This housing rolls with a painting robot's wrist and carries the hand below it. Origin: where roll axis x (forward) and bend axis z (up) cross; mm.

- Rear: a roller bearing's inner ring, 55 bore, front face at x = −77, eight M5 on a 65 circle. Directly ahead, an 80 mm wear sleeve for a lip seal.
- Bearing 6806 (42 outside) from x = −61 to −54 supports an inner drive tube.
- Below: a bearing's outer ring, 95 across, top at z = −40, eight M4 on an 83 circle.
- Top cap: 76 pilot at z = 94, four M4 on 87. Front cap: 64 pilot at x = 58, centred on z = 24, four M4 on 82.
- Inside: two meshing mitre gears 67 across. The roll-axis gear enters from above, and an end screw on that axis needs a key from the front.
- At the rear joint: 142 N m peak roll torque, 70 N m bending.
- Grease inside, with a vent; solvent outside.
- Bend axis's zero: a 5 mm pin, upright at x = 0, y = 58, is laid in from the side, into a slot in this body and one in the hand.
- 150 a year.

Four machined openings in a smooth, closed body point to a casting: A356 in sand, milled from four sides and tapped for the vent from a fifth.

A 72 mm bore runs down the bend axis. It lets the 67 mm gear in from above, turned on edge, before it moves back onto its shaft. The block round it is 110 mm wide, which also gives the 98 mm land for the top cap. The front opening narrows to 60 mm. Its lower edge lies 6 mm below the roll axis, just enough for a key to reach the end screw.

Behind, a 3 mm spigot centres the body in the roller bearing, and the neck is 80 mm across for the wear sleeve. With its 42 mm bore it sees 70,000 / 46,000 = 1.5 MPa in bending and as much in torsion, so seats and threads set the size, not strength. Outside the M5 threads 5 mm of metal remains.

A recess 2 mm deep locates the lower bearing. One side has a tapped grease vent and an open slot 5 mm wide.

CAD program (FreeCAD, mm):

```python
"""First wrist body."""

import math
import FreeCAD as App
import Part
from FreeCAD import Vector

PITCH = {4: 0.7, 5: 0.8}
SLIP = 0.04  # what a spigot or a hub's seat is under its bore
SLIDE = 0.01
ZERO_PIN, ZERO_SLOT = 5, 13  # the pin lies in two holes or open slots, one each side of a joint, only when that axis is at its zero
PLUG = (10, 1, 8)  # DIN 906 taper plug: thread, pitch, length
END_PLAY = 0.15  # left in a stack of three machined lengths, so that screws cannot preload it
UP, DOWN, FAR, FORE, AFT = Vector(0, 0, 1), Vector(0, 0, -1), Vector(0, 1, 0), Vector(1, 0, 0), Vector(-1, 0, 0)
ORIGIN = Vector(0, 0, 0)


def ring(pcd, count, clock=0, centre=(0, 0)):
    angles = [math.radians(clock + 360 * k / count) for k in range(count)]
    return [(centre[0] + pcd / 2 * math.cos(a), centre[1] + pcd / 2 * math.sin(a)) for a in angles]


def revolved(origin, axis, points):
    """A closed profile (diameter, height) turned about the axis."""
    corners = [Vector(d / 2, 0, h) for d, h in points]
    solid = Part.Face(Part.makePolygon(corners + corners[:1])).revolve(ORIGIN, UP, 360)
    solid.Placement = App.Placement(origin, App.Rotation(UP, axis))
    return solid


def barrel(origin, axis, *points):
    """A solid of revolution from its side line (diameter, height)."""
    return revolved(origin, axis, [(0, points[0][1]), *points, (0, points[-1][1])])


def rod(origin, axis, start, d, end):
    return Part.makeCylinder(d / 2, end - start, origin + axis * start, axis)


def seat(origin, axis, d, mouth, floor, lead=0.8):
    """A bore with its lead-in chamfer."""
    return barrel(origin, axis, (d + 2 * lead, mouth), (d, mouth + math.copysign(lead, floor - mouth)), (d, floor))


def tapped(points, up, d, reach):
    """Tapped holes for screws that reach so far into them, ending in the drill's point."""
    depth = math.ceil(reach + 1.5 * PITCH[d])
    drill, deep = round(d - PITCH[d] + 0.01, 1), depth + 2 * PITCH[d]
    side = [(d, 1), (d, -depth), (drill, -depth), (drill, -deep)]
    return [revolved(p, up, [(0, 1), *side, (0, -deep - 0.3 * drill)]) for p in points]


PILOT = 3  # length of the spigot that centres the body in the roller bearing
J4_BEARING, J4_BEARING_X = (55, 120, 15, 65, 105, 5, 85), -92  # bore, outside, width, inner and outer bolt circle, screw, rollers' circle
J5_BEARING, J5_BEARING_Z = (35, 95, 15, 45, 83, 4, 66), -55
J4_FACE, J5_FACE = J4_BEARING_X + J4_BEARING[2], J5_BEARING_Z + J5_BEARING[2]
J4_SEAL = (80, 100, 10)
J4_GEAR_SPAN = (-119, -108)
BLOCK_HALF, BLOCK_BOTTOM, BLOCK_TOP = 55, 22, 94
BEAD, BEAD_X = [(106, -9), (116, -5), (116.4, -1), (116, 3), (102, 9)], -4  # the collar under the block: diameter, z
SEAM = -42  # here the bodies part lower down, below the mitre gears on the J4 axis
BEND = [((-54, 30), (46, 30), 50), ((-59, -10), (51, -10), 56), ((-61, -48), (57, -35), 59), ((-47, -83), (61, -42), 58.5), ((-12, -106), (65, -44), 55), ((30, -131), (69, -45), 52), ((74, -142), (74, -45), 50)]  # outer point, inner point, half width
WRIST_BORE, TOP_CAP, TOP_CAP_THICK, TOP_CAP_PILOT = 72, 98, 4, 76
FRONT_CAP, FRONT_CAP_Z, FRONT_CAP_SPAN, FRONT_CAP_PILOT = 104, 24, (58, 71), 64
FRONT_CENTRE = Vector(0, 0, FRONT_CAP_Z)
BEARINGS = {"6806": (30, 42, 7)}
SLIDING_SEATS = {number: outside + SLIDE for number, (_, outside, _) in BEARINGS.items()}
TUBE_BEARINGS = (-61, -117)


def wrist_bend():
    """The bend that flows from the first wrist body through the second to the flange."""
    sections = []
    for outer, inner, half in BEND:
        a, b = Vector(outer[0], 0, outer[1]), Vector(inner[0], 0, inner[1])
        middle, across, wide = (a + b) * 0.5, (b - a) * 0.5, FAR * half
        if half > across.Length:
            ellipse = Part.Ellipse(middle + wide, middle - across, middle)
        else:
            ellipse = Part.Ellipse(middle + across, middle + wide, middle)
        sections.append(Part.Wire([ellipse.toShape()]))
    return Part.makeLoft(sections, True, False, False, 8)


def outline(y, bottom, inset=0):
    """The block's rounded section at y, moved inward by inset."""
    radius = 8 - inset
    u = BLOCK_HALF - inset - radius
    low, high = bottom + inset + radius, BLOCK_TOP - 2 - inset - radius
    bends = []
    for x, z, start in ((-u, low, 180), (u, low, 270), (u, high, 0), (-u, high, 90)):
        angles = [math.radians(start + turn) for turn in (0, 45, 90)]
        bends.append([Vector(x + radius * math.cos(a), y, z + radius * math.sin(a)) for a in angles])
    edges = []
    for k, bend in enumerate(bends):
        edges.append(Part.LineSegment(bends[k - 1][2], bend[0]).toShape())
        edges.append(Part.Arc(*bend).toShape())
    return Part.Wire(edges)


def first_body_shape():
    deep = BLOCK_BOTTOM - 14
    block = Part.makeLoft([
        outline(-BLOCK_HALF, BLOCK_BOTTOM, 0.2),
        outline(-BLOCK_HALF + 12, deep),
        outline(0, deep, -1),
        outline(BLOCK_HALF - 12, deep),
        outline(BLOCK_HALF, BLOCK_BOTTOM, 0.2),
    ], True, True)
    shape = wrist_bend().common(Part.makeBox(400, 400, 200, Vector(-200, -200, SEAM)))
    bead = barrel(Vector(BEAD_X, 0, 0), UP, *BEAD)
    top = rod(ORIGIN, UP, BLOCK_TOP - 6, TOP_CAP, BLOCK_TOP).rotated(ORIGIN, UP, 45)
    spigot = J4_BEARING[0] - SLIP
    for piece in (
        block,
        [bead, top],
        rod(FRONT_CENTRE, FORE, 20, FRONT_CAP, FRONT_CAP_SPAN[0]),
        barrel(ORIGIN, FORE, (spigot, J4_FACE - PILOT), (spigot, J4_FACE), (J4_SEAL[0], J4_FACE), (J4_SEAL[0], -30)),
    ):
        shape = shape.fuse(piece).removeSplitter()
    return shape


def first_body_room():
    return [
        rod(ORIGIN, UP, SEAM - 8, WRIST_BORE, BLOCK_TOP + 8),
        barrel(ORIGIN, FORE, (36, J4_FACE - 11), (36, -48), (47, -48), (52, -42), (WRIST_BORE - 1, -35), (WRIST_BORE - 1, 0)),
        rod(FRONT_CENTRE, FORE, 0, FRONT_CAP_PILOT - 4, FRONT_CAP_SPAN[0] + 8),
    ]


def zero_slot(x, y, z):
    """The slot that a zero pin is laid into from the side: it runs from the pin's place out through the skin."""
    end = Part.makeCylinder(ZERO_PIN / 2, ZERO_PIN + 1, Vector(x, y, z - 1))
    run = Part.makeBox(ZERO_PIN, ZERO_SLOT - ZERO_PIN, ZERO_PIN + 1, Vector(x - ZERO_PIN / 2, y, z - 1))
    return end.fuse(run).removeSplitter()


cuts = first_body_room()
cuts.append(seat(ORIGIN, FORE, SLIDING_SEATS["6806"], J4_FACE - 3, TUBE_BEARINGS[0] + BEARINGS["6806"][2] + END_PLAY))
cuts.append(rod(ORIGIN, FORE, TUBE_BEARINGS[0], 39, -47))
cuts.append(revolved(ORIGIN, FORE, [(J4_SEAL[0] - 4, J4_FACE - 1), (J4_SEAL[0] + 2, J4_FACE - 1), (J4_SEAL[0] + 2, J4_FACE + 2)]))  # lead-in for the seal
cuts.append(seat(ORIGIN, UP, J5_BEARING[1], SEAM, J5_FACE, 0.5))
cuts.append(seat(ORIGIN, UP, TOP_CAP_PILOT, BLOCK_TOP, BLOCK_TOP - 8))
cuts.append(seat(FRONT_CENTRE, FORE, FRONT_CAP_PILOT, FRONT_CAP_SPAN[0], FRONT_CAP_SPAN[0] - 8))

# screw holes: each screw's length less its grip is what reaches into the body
cuts += tapped([Vector(J4_FACE, y, z) for y, z in ring(J4_BEARING[3], 8, 22.5)], AFT, 5, 55 - (J4_FACE - J4_GEAR_SPAN[0]))
cuts += tapped([Vector(x, y, J5_FACE) for x, y in ring(J5_BEARING[4], 8, 22.5)], DOWN, 4, 18 - (J5_BEARING[2] - 4.4))
cuts += tapped([Vector(x, y, BLOCK_TOP) for x, y in ring(87, 4, 45)], UP, 4, 12 - TOP_CAP_THICK)
cuts += tapped([Vector(FRONT_CAP_SPAN[0], y, z) for y, z in ring(82, 4, 45, (0, FRONT_CAP_Z))], FORE, 4, 12 - 4)
cuts.append(Part.makeCylinder(PLUG[0] / 2, 21 + 1, Vector(0, BLOCK_HALF - 21, 60), FAR))
cuts.append(zero_slot(0, 58, SEAM))

body = first_body_shape()
for tool in cuts:
    body = body.cut(tool)

result = body.removeSplitter()
Part.show(result)
```
